- Purpose: a hard face let into an aluminium bobbin, where a brake's nose pinches a moving rope of 9 to 13 mm.
- Seat: a blind hole 10.0 mm in diameter, with straight walls 8.76 mm deep from the bobbin's flat, ending in a 118 degree drill cone.
- It may stand out of the flat by 0.8 mm at most, or thick rope no longer fits.
- The rope slides across it sideways, into a groove that starts inside the seat's rim and takes up to 1.6 mm off the top of its wall on that side.
- The nose presses it into the seat with up to 6 kN. It must not sink or work loose.
- Conditions: wet and gritty rope, heat from friction.
- Quantity: 20,000 a year.

Grit in the rope would soon cut into bare aluminium, so this face is 304 stainless steel, which also stands the wet. Over the bar's 79 mm² the 6 kN comes to 76 MPa, well below its yield.

It is a turned pin. The body is 10.04 mm across, which gives 0.04 mm of interference in the seat. The inner end tapers by 0.4 mm on the radius over its last millimetre, to start the press straight. The taper's end meets the drill cone just as 9 mm is in, so the pinch can't drive the bar deeper.

A plain press fit may work loose when the bobbin is hot or wet, as it has only 0.02 mm on the radius to lose. So a straight knurl is rolled round the body from 3 to 7 mm below the bobbin's flat, where the rope's groove leaves the seat's wall whole. Its 63 teeth measure 10.29 mm over the crests and bite 0.145 mm into the aluminium, seven times as deep.

It stands out by 0.7 mm, so that the rope is pinched on steel and not on the aluminium round it. The rim has a 1.5 mm radius, which lets the rope slide over it into the groove without catching.

The model, in CadQuery:

```python
"""Wear bar with its knurled band."""

import cadquery as cq

BAR_D, BAR_TIGHT, BAR_L = 10, 0.04, 9
BAR_PROUD = 0.7
BAR_EDGE_R = 1.5
BAR_LEAD = 1
BAR_TAPER = 0.4
BAR_KNURL = (-3, -7)  # the band's ends, from the bobbin's flat
KNURL_TEETH, KNURL_H = 63, 0.25  # 0.5 mm pitch, 90 degree teeth

r = (BAR_D + BAR_TIGHT) / 2
bar = (
    cq.Workplane("XZ")
    .polyline([(0, BAR_PROUD), (0, -BAR_L), (r - BAR_TAPER, -BAR_L), (r, BAR_LEAD - BAR_L), (r, BAR_PROUD)])
    .close()
    .revolve(360, (0, 0, 0), (0, 1, 0))
    .faces(">Z")
    .edges()
    .fillet(BAR_EDGE_R)
)

# The knurl is rolled: its teeth stand half above the body's surface and half below
band_l = BAR_KNURL[0] - BAR_KNURL[1]
blank = cq.Workplane("XY", origin=(0, 0, BAR_KNURL[1])).circle(2 * r).extrude(band_l)
teeth = cq.Workplane("XY", origin=(0, 0, BAR_KNURL[1])).moveTo(r + KNURL_H / 2, 0)
for k in range(1, 2 * KNURL_TEETH):
    teeth = teeth.polarLineTo(r + (-1) ** k * KNURL_H / 2, 180 * k / KNURL_TEETH)
bar = bar.cut(blank).union(teeth.close().extrude(band_l))

result = bar
```
